This part joins shank, blades and cartridge in a punch tool. Heights count from the ram's face; X runs along the blades.

- Outside 72 mm; blade plate seats at 12.
- Shank 20 mm, shoulder R1.5; its boss, 30.99 across and 11 high, ends at 15.
- Six blade heads, 22 x 4.6 mm, bear at 15, Y ±18, ±25.2, ±32.4: 14.8 kN each. Plate clearance there: 22.4 x 69.8 mm. Four more heads bear on the boss, at Y ±3.6, ±10.8.
- Cartridge grooves along X: heights 4 to 10, floors at Y ±30; 90 degree notches, apex Y ±31.
- M8 x 1 screws at X ±26, Y ±12.5, threaded from 8 down to 0.5 and waisted above; they should flex.
- Dowels 4 m6 x 12, 5 proud, radius 30, at 53 and 233 degrees.
- Key 10 wide, 12 long, sunk 3, at X -28; M3 screw.
- M4 x 10 set screw locks the boss.
- Pull 30 kN, 300 strokes a minute, oil mist. 300 yearly.

Threads, a press fit and bending meet in one piece, so it is 42CrMo4 at 48 HRC, tough rather than very hard. It is turned, milled and tapped soft, hardened, then ground.

The 31 mm recess leaves a ledge 4 mm thick under the boss. The pull shears it over π x 31 x 4 = 390 mm², about 77 MPa. The 23 mm bore clears the shank's shoulder radius.

A tongue, 22 x 69.4 mm and 3 mm high, backs the outer blades. The end ones stand over the grooves on 5 mm of steel: 14,800 x 2.4 / (22 x 5² / 6) = about 390 MPa. R1 eases the root below. A 0.7 mm chamfer on the recess keeps heads from straddling boss and tongue.

The M8 threads start 4.5 mm down, so that the screws have a longer free length. The key's groove has R3 corners beyond the key's end.

The part in FreeCAD (millimetres):

```python
"""Alignment ring. The face that seats on the ram is z = 0."""

import math
import FreeCAD as App
import Part
from FreeCAD import Vector

FIT = 0.01  # play of ground fits
PRESS = 0.01  # the holes for the m6 dowels are this much under size, so 0.01 to 0.026 tight
SHANK_D = 20
BOSS_D = 31
BOSS_H = 11
SHOULDER_R = 1.5
BLADES, PITCH = 10, 7.2
HEAD_L = 22
HEAD_W = 4.6
SCREW_X, SCREW_Y = 26, 12.5
SCREW_D = 8
SCREW_CLEAR = 8.4
RELIEF_H = 4.5  # the ring's threads start this far down, so that the waists are long and bend easily
PIN_D = 4
PIN_MOUTH = 0.3
DOWEL_R, DOWEL_ANGLE = 30, 53
RING_D, RING_T, RING_EDGE = 72, 12, 0.2
GROOVE_Y, GROOVE_Z, GROOVE_W = 30, 4, 6
LIP_R = 1  # root of the lip that carries an end blade
RUN_OUT_X, RUN_OUT_D = 21, 50  # the side cutter squares that root at the groove's ends
NOTCH_Y, NOTCH_R = 31, 2  # apex of a 90 degree vee
TONGUE_L, TONGUE_H = (BLADES - 1) * PITCH + HEAD_W, 3
RECESS_R, RECESS_EDGE = 0.8, 0.7  # with this chamfer no head bears on both boss and tongue
BORE_D, BORE_EDGE = SHANK_D + 2 * SHOULDER_R, 0.3
CLAMP_Z, INLET_D = 6.5, 6  # hole in the rim, through which the clamp screw locks the boss
CLAMP_D = 4
CLAMP_L = 10
KEY_X = -28
KEY_L = 12
KEY_W = 10
KEY_SUNK = 3
KEYWAY_R = 3  # corners of its groove, which ends short of the recess
KEY_SCREW_D = 3

ORIGIN, X, Z = Vector(0, 0, 0), Vector(1, 0, 0), Vector(0, 0, 1)


def polar(radius, degrees):
    return radius * math.cos(math.radians(degrees)), radius * math.sin(math.radians(degrees))


KEYWAY_END = KEY_X + KEY_L / 2 + KEYWAY_R
SCREW_AT = [(x, y) for x in (-SCREW_X, SCREW_X) for y in (-SCREW_Y, SCREW_Y)]
DOWEL_AT = [polar(radius, DOWEL_ANGLE) for radius in (-DOWEL_R, DOWEL_R)]
CLAMP_END = (BOSS_D - FIT) / 2 + CLAMP_L


def circles(shape, d):
    return [e for e in shape.Edges if isinstance(e.Curve, Part.Circle) and math.isclose(e.Curve.Radius, d / 2)]


def lowest(edges):
    return min(edges, key=lambda e: e.CenterOfMass.z)


def rounded_box(length, width, height, radius):
    """Box centred on the z axis, standing on z = 0, with its upright edges rounded."""
    box = Part.makeBox(length, width, height, Vector(-length / 2, -width / 2, 0))
    return box.makeFillet(radius, [e for e in box.Edges if math.isclose(e.CenterOfMass.z, height / 2)])


top = RING_T + TONGUE_H
ring = Part.makeCylinder(RING_D / 2, RING_T)
ring = ring.makeChamfer(RING_EDGE, [lowest(ring.Edges)])
ring.rotate(ORIGIN, Z, 90)  # the rim's seam goes where a notch removes it
tongue = rounded_box(HEAD_L, TONGUE_L, TONGUE_H, HEAD_W / 2)
ring = ring.fuse(tongue.translated(Vector(0, 0, RING_T)))

# recess for the boss, and bore
ring = ring.cut(Part.makeCylinder(BOSS_D / 2, BOSS_H, Vector(0, 0, top - BOSS_H)))
ring = ring.cut(Part.makeCone(BOSS_D / 2, BOSS_D / 2 + RECESS_EDGE, RECESS_EDGE, Vector(0, 0, top - RECESS_EDGE)))
ring = ring.cut(Part.makeCylinder(BORE_D / 2, top))
ring = ring.makeFillet(RECESS_R, [lowest(circles(ring, BOSS_D))])
ring = ring.makeChamfer(BORE_EDGE, circles(ring, BORE_D))

# grooves
groove = Part.makeBox(2 * RING_D, RING_D / 2, GROOVE_W, Vector(-RING_D, GROOVE_Y, GROOVE_Z))
root = [
    e
    for e in groove.Edges
    if math.isclose(e.CenterOfMass.y, GROOVE_Y) and math.isclose(e.CenterOfMass.z, GROOVE_Z + GROOVE_W)
]
groove = groove.makeFillet(LIP_R, root)
for angle in (0, 180):
    ring = ring.cut(groove.rotated(ORIGIN, Z, angle))
for x in (-RUN_OUT_X, RUN_OUT_X):
    for y in (-GROOVE_Y - RUN_OUT_D / 2, GROOVE_Y + RUN_OUT_D / 2):
        ring = ring.cut(Part.makeCylinder(RUN_OUT_D / 2, GROOVE_W, Vector(x, y, GROOVE_Z)))

# notches
notch = rounded_box(RING_T, RING_T, top, NOTCH_R).rotated(ORIGIN, Z, 45)
notch.translate(Vector(0, NOTCH_Y + RING_T / math.sqrt(2), 0))
for angle in (0, 180):
    ring = ring.cut(notch.rotated(ORIGIN, Z, angle))

# holes for screws and dowels
for x, y in SCREW_AT:
    ring = ring.cut(Part.makeCylinder(SCREW_D / 2, top, Vector(x, y, 0)))
    ring = ring.cut(Part.makeCylinder(SCREW_CLEAR / 2, RELIEF_H, Vector(x, y, RING_T - RELIEF_H)))
for x, y in DOWEL_AT:
    ring = ring.cut(Part.makeCylinder((PIN_D - PRESS) / 2, top, Vector(x, y, 0)))
ring = ring.cut(Part.makeCylinder(KEY_SCREW_D / 2, top, Vector(KEY_X, 0, 0)))
mouths = [e for e in circles(ring, PIN_D - PRESS) if e.CenterOfMass.z > RING_T / 2]
ring = ring.makeChamfer(PIN_MOUTH, mouths)

# keyway
keyway = rounded_box(RING_D / 2, KEY_W, KEY_SUNK, KEYWAY_R)
ring = ring.cut(keyway.translated(Vector(KEYWAY_END - RING_D / 4, 0, 0)))

# clamp screw
for d, start in ((CLAMP_D, 0), (INLET_D, CLAMP_END)):
    ring = ring.cut(Part.makeCylinder(d / 2, RING_D, Vector(start, 0, CLAMP_Z), X))

result = ring.removeSplitter()
Part.show(result)
```
